A funnel waits under an outlet and is pushed aside by a turntable. This lever carries it. Datum: pivot axis, x along the lever, z from its seat, mm.
- Pivot: steel, 31.96 across, free up to z 44.5. Swing 56°.
- Stops: faces at y ±11, radius 27–31, z 0–4.5.
- Return spring round the pivot: 38.8 inside, 43.2 outside, z 1.5–27; its leg pushes toward −y at radius 32, with up to 0.88 N m.
- Rubber cup at (225,0), stretched over an oval of 25 × 17.4 that ends at z 168, its long axis turned 45.3° from x toward −y.
- Drain tube, 9.5 across: down from the cup, then along the lever, falling from z 53 to z 4, and out sideways near the pivot on +y.
- Roller axle, 10 across, at (237,−69.3), shoulder at z 68; up to 30 N sideways.
- Beyond radius 120, clear a deck 26 high.
- Always wet with buffer or caustic.
- 1,000 a year.

Constant wetting rules out most metals without a coating. Glass-filled polypropylene bears buffer and caustic and is stiff enough for 30 N at the roller. Hub, beam, stem and roller branch come out of the mould as one piece, so no joint can work loose. The roller's boss narrows upward, so that the upper half of the mould lifts off. Inside the branch's channel the same taper would stand 0.18 mm further out at the foot than under the roof, and catch on the core; the channel therefore ends just before the boss, on a flat face that leans the other way, by 1°.

The beam is a channel open below, 22 mm wide with 3 mm walls. The drain tube lies inside it in two ribbed saddles, each with a boss for a clip. The beam drops toward the hub so that the tube can fall all the way, and the far wall is notched where the tube leaves.

The hub is two sleeves, one inside the other, with the spring in the gap between them. Its leg bears on the inside of the beam's wall.

A moulded bore needs draft, which a pivot can't run in. Both bores are therefore machined: 32.2 mm for the pivot, with 0.24 mm of play, and 10.1 mm for the axle. The oval stem has 2.2 mm walls and tapers upward.

The part in FreeCAD (millimetres):

```python
"""Funnel lever. x lies along it from the pivot's axis; its seat lies at z = 113 (FLANGE_TOP), so take 113 off for the brief's heights."""

import math
import FreeCAD as App
import Part
from FreeCAD import Vector


def polar(radius, degrees, about=(0, 0)):
    return about[0] + radius * math.cos(math.radians(degrees)), about[1] + radius * math.sin(math.radians(degrees))


def tan(degrees):
    return math.tan(math.radians(degrees))


LEVER_ANGLE = 45.3
LEVER_REACH = 225
RIB_COVE = 1
COLUMN_FOOT = 157.5
FLANGE_TOP = 113
LEVER_HALF, LEVER_WALL, LEVER_TOP, LEVER_KNEE, LEVER_LOW, LEVER_HUB_TOP = 11, 3, 175, 90, 156, COLUMN_FOOT - 0.8
LEVER_COVE = LEVER_WALL / 2
LEVER_UNDERSIDE = [(-60, FLANGE_TOP), (32, FLANGE_TOP), (34, 121), (92, 150), (203, LEVER_LOW), (290, LEVER_LOW)]
DRAIN_NOTCH = [(28.5, FLANGE_TOP), (29, 121), (31, 125), (38, 130), (41, 134), (47, 135), (54, 131), (55, FLANGE_TOP)]      # in the far wall
DRAIN_PEG, DRAIN_PEG_FOOT = (50, 7.2), 124
ROLLER_AT = polar(247, -16.3)               # on the lever
STEM_FOOT, STEM_TOP, STEM_WALL = 180, 281, 2.2
STEM_LOW, STEM_HIGH = (16, 11.5), (12.5, 8.7)          # half axes
DRAIN_D = 9.525
DRAIN_Y = -2.3
DRAIN_EXIT_X = 19
DRAIN_EXIT_WAY = 37
DRAIN_EXIT_LEG = 41
DRAIN_PATH = [(LEVER_REACH, 0, STEM_TOP - 1), (LEVER_REACH, DRAIN_Y, 166.5), (LEVER_KNEE, DRAIN_Y, 163), (DRAIN_EXIT_X, DRAIN_Y, 117), (*polar(DRAIN_EXIT_LEG, DRAIN_EXIT_WAY, (DRAIN_EXIT_X, DRAIN_Y)), 116)]
DRAIN_CLIP_X = (112, 190)
DRAIN_SCREW_Y = 5
DRAIN_CLIP_PRESS = 0.25
ROLLER_Z = 181
ORIGIN, UP = Vector(0, 0, 0), Vector(0, 0, 1)


def outline(corners, on=lambda x, z: Vector(x, 0, z)):
    """A closed outline through (x, y) or (x, y, corner radius)."""
    points = [on(*c[:2]) for c in corners]
    pieces = []
    for before, corner, after, (_, _, *radius) in zip(points[-1:] + points[:-1], points, points[1:] + points[:1], corners):
        if radius and radius[0] > 0:
            r = radius[0]
            a, b = (before - corner).normalize(), (after - corner).normalize()
            half = a.getAngle(b) / 2
            leg = r / math.tan(half)
            middle = corner + (a + b).normalize() * (r / math.sin(half) - r)
            pieces.append((corner + a * leg, middle, corner + b * leg))
        else:
            pieces.append((corner,))
    edges = []
    for piece, following in zip(pieces, pieces[1:] + pieces[:1]):
        if len(piece) == 3:
            edges.append(Part.Arc(*piece).toShape())
        edges.append(Part.LineSegment(piece[-1], following[0]).toShape())
    return Part.Face(Part.Wire(edges))


def pad(x0, x1, y0, y1, radius, z):
    return outline([(x0, y0, radius), (x1, y0, radius), (x1, y1, radius), (x0, y1, radius)], lambda x, y: Vector(x, y, z))


def hanging(face, depth, taper):
    """A block that narrows downward from a level face."""
    start = face.OuterWire
    end = start.makeOffset2D(-depth * tan(taper), 2).Wires[0].translated(Vector(0, 0, -depth))
    return Part.makeLoft([start, end], True)


def oval(half_axes, z, grow=0):
    return Part.Wire([Part.Ellipse(Vector(0, 0, z), half_axes[0] + grow, half_axes[1] + grow).toShape()])


def side_prism(corners, half=600):
    """An (x, z) outline drawn out to both sides."""
    return outline(corners).translated(Vector(0, -half, 0)).extrude(Vector(0, 2 * half, 0))


def turn(outside):
    """Revolves the section between the axis and a profile that runs upward."""
    return outline([(0, outside[0][1])] + outside + [(0, outside[-1][1])]).revolve(ORIGIN, UP, 360)


def post(point, d0, d1, z0, z1):
    """An upright cone, d0 across at z0 and d1 at z1."""
    return Part.makeCone(d0 / 2, d1 / 2, z1 - z0, Vector(*point, z0))


def hole(point, d, z0, z1):
    return Part.makeCylinder(d / 2, z1 - z0, Vector(*point, z0))


def middle_of(edge):
    return edge.valueAt(edge.getParameterByLength(edge.Length / 2))


def inside_corners(part, where=lambda point: True, least=5):
    """The edges, chosen by their middle, at which two faces meet in a hollow corner and turn by so many degrees or more."""
    corners = []
    for edge in part.Edges:
        if edge.Length < 1e-6:
            continue
        middle = middle_of(edge)
        if not where(middle):
            continue
        faces = part.ancestorsOfType(edge, Part.Face)
        if len(faces) != 2:
            continue
        a, b = [face.normalAt(*face.Surface.parameter(middle)) for face in faces]
        if math.degrees(a.getAngle(b)) > least:
            # square to the bisector there is material only beside a hollow corner
            beside = middle + (a - b).normalize() * 0.01
            if any(solid.isInside(beside, 1e-6, False) for solid in part.Solids):
                corners.append(edge)
    return corners


def within(point, centre, reach):
    return math.dist((point.x, point.y), centre) < reach


def under_lever():
    room = side_prism(LEVER_UNDERSIDE + [(290, 80), (-60, 80)], 150)
    return room.fuse(outline(DRAIN_NOTCH).extrude(Vector(0, 150, 0)))


def lever_body(inset=0.0):
    """Beam, stem boss and branch of the funnel lever, or the room so far inside them. x lies along the lever."""
    top, low = LEVER_TOP - inset, FLANGE_TOP - 2
    side, draft = LEVER_HALF - inset, (top - low) * tan(0.6)
    beam = side_prism([(19.5, low), (LEVER_REACH, low), (LEVER_REACH - draft, top), (19.5 + draft, top)], 50)
    beam = beam.common(outline([(-side, low), (side, low), (side - draft, top), (draft - side, top)],
                               lambda y, z: Vector(0, y, z)).extrude(Vector(LEVER_REACH + 10, 0, 0)))
    beam = beam.cut(side_prism([(10, 139 - inset * 1.1), (LEVER_KNEE + inset * 0.2, top, 30 - inset), (250, top), (250, 200), (10, 200)]))
    beam = beam.makeFillet(LEVER_COVE if inset else 2, [e for e in beam.Edges if abs(middle_of(e).y) > 7 and e.BoundBox.ZMin > 135 and e.BoundBox.XLength > 3])

    run, way = math.dist(ROLLER_AT, (LEVER_REACH, 0)), math.degrees(math.atan2(ROLLER_AT[1], ROLLER_AT[0] - LEVER_REACH))
    half, lean = 7 - inset, (top - LEVER_LOW + 1) * tan(1)
    branch = outline([(-half, LEVER_LOW - 2), (half, LEVER_LOW - 2), (half - lean, top - 1, LEVER_COVE), (lean - half, top - 1, LEVER_COVE)],
                     lambda y, z: Vector(0, y, z)).extrude(Vector(run, 0, 0))
    if inset:       # the channel ends before the roller's boss, on a face with draft for the core
        branch = branch.cut(side_prism([(run - 8.3, 150), (run + 1, 150), (run + 1, 173), (run - 8.7, 173)]))
        branch = branch.makeFillet(RIB_COVE, [e for e in branch.Edges if middle_of(e).x > run - 9 and middle_of(e).z > LEVER_LOW])

    boss = turn([(19.3 - inset, LEVER_LOW - 2), (18.8 - inset, STEM_FOOT - inset, LEVER_COVE if inset else 1)])
    body = beam
    for piece in (boss, branch):
        body = body.fuse(piece.rotated(ORIGIN, UP, way).translated(Vector(LEVER_REACH, 0, 0))).removeSplitter()
    return body


def stem_body(inset=0.0):
    """The oval stem, or the room so far inside it."""
    stem = Part.makeLoft([oval(STEM_LOW, STEM_FOOT - (LEVER_WALL + 1 if inset else 0), -inset), oval(STEM_HIGH, STEM_TOP, -inset)], True)
    return stem.rotated(ORIGIN, UP, -LEVER_ANGLE).translated(Vector(LEVER_REACH, 0, 0))


def drain_height(x):
    """The axis of the drain tube where it runs under the beam."""
    (x0, _, z0), (x1, _, z1) = DRAIN_PATH[1:3]
    return z0 + (z1 - z0) * (x - x0) / (x1 - x0)


def drain_saddle(x):
    """A rib in which the drain tube lies, and beside it the boss for its clip."""
    z, roof, wall = drain_height(x), LEVER_TOP - LEVER_WALL + 0.5, LEVER_HALF - LEVER_WALL + 0.5
    foot = z - DRAIN_D / 2 + DRAIN_CLIP_PRESS
    rib = hanging(pad(x - 0.9, x + 0.9, -wall, wall, 0, roof), roof - z - 2, 1)
    boss = hanging(pad(x - 2.6, x + 2.6, DRAIN_Y + DRAIN_D / 2 + 0.1, wall, 1, roof), roof - foot, 0.6)
    saddle = rib.fuse(boss).removeSplitter()
    saddle = saddle.cut(Part.makeCylinder((DRAIN_D + 0.05) / 2, 6, Vector(x - 3, DRAIN_Y, z), Vector(1, 0, 0)))
    return saddle.cut(post((x, DRAIN_SCREW_Y), 1.8, 1.6, foot, foot + 10))


def lever_moulding():
    """Hub, beam, stem and branch in one piece."""
    lever = lever_body().fuse(post((0, 0), 51.4, 50.4, FLANGE_TOP, LEVER_HUB_TOP)).removeSplitter()
    around_hub = []
    for e in lever.Edges:
        p = middle_of(e)
        if 25 < math.hypot(p.x, p.y) < 26 and p.x > 10 and FLANGE_TOP + 1 < p.z < 150:
            around_hub.append(e)
    lever = lever.makeFillet(3, around_hub)

    lever = lever.fuse(stem_body())
    stem_foot = min((e for e in lever.Edges if e.isClosed() and abs(middle_of(e).z - STEM_FOOT) < 0.01), key=lambda e: e.Length)
    lever = lever.makeFillet(1.5, [stem_foot])

    lever = lever.cut(lever_body(LEVER_WALL)).cut(stem_body(STEM_WALL))
    lever = lever.cut(turn([(22.9, FLANGE_TOP), (22.4, LEVER_HUB_TOP - LEVER_WALL, LEVER_COVE)]))
    lever = lever.cut(under_lever())

    lever = lever.fuse([drain_saddle(x) for x in DRAIN_CLIP_X]).removeSplitter()
    lever = lever.makeFillet(0.6, inside_corners(lever, lambda p: any(abs(p.x - x) < 4 for x in DRAIN_CLIP_X) and (p.z > LEVER_TOP - LEVER_WALL - 1 or abs(p.y) > LEVER_HALF - LEVER_WALL - 1)))

    lever = lever.fuse(post(DRAIN_PEG, 5.2, 5.8, DRAIN_PEG_FOOT, LEVER_HUB_TOP - 1.5))
    lever = lever.fuse(post((0, 0), 36, 37, FLANGE_TOP, LEVER_HUB_TOP)).removeSplitter()
    lever = lever.makeFillet(LEVER_COVE, inside_corners(lever, lambda p: within(p, (0, 0), 19)))

    lever = lever.fuse(post(ROLLER_AT, 16.4, 15.8, LEVER_LOW, ROLLER_Z)).removeSplitter()
    return lever.makeFillet(RIB_COVE, inside_corners(lever, lambda p: within(p, ROLLER_AT, 9)))


lever = lever_moulding()
lever = lever.cut(hole((0, 0), 32.2, FLANGE_TOP, COLUMN_FOOT))       # runs on the pivot
lever = lever.cut(hole(ROLLER_AT, 10.1, LEVER_LOW, ROLLER_Z))

result = lever.removeSplitter()
Part.show(result)
```
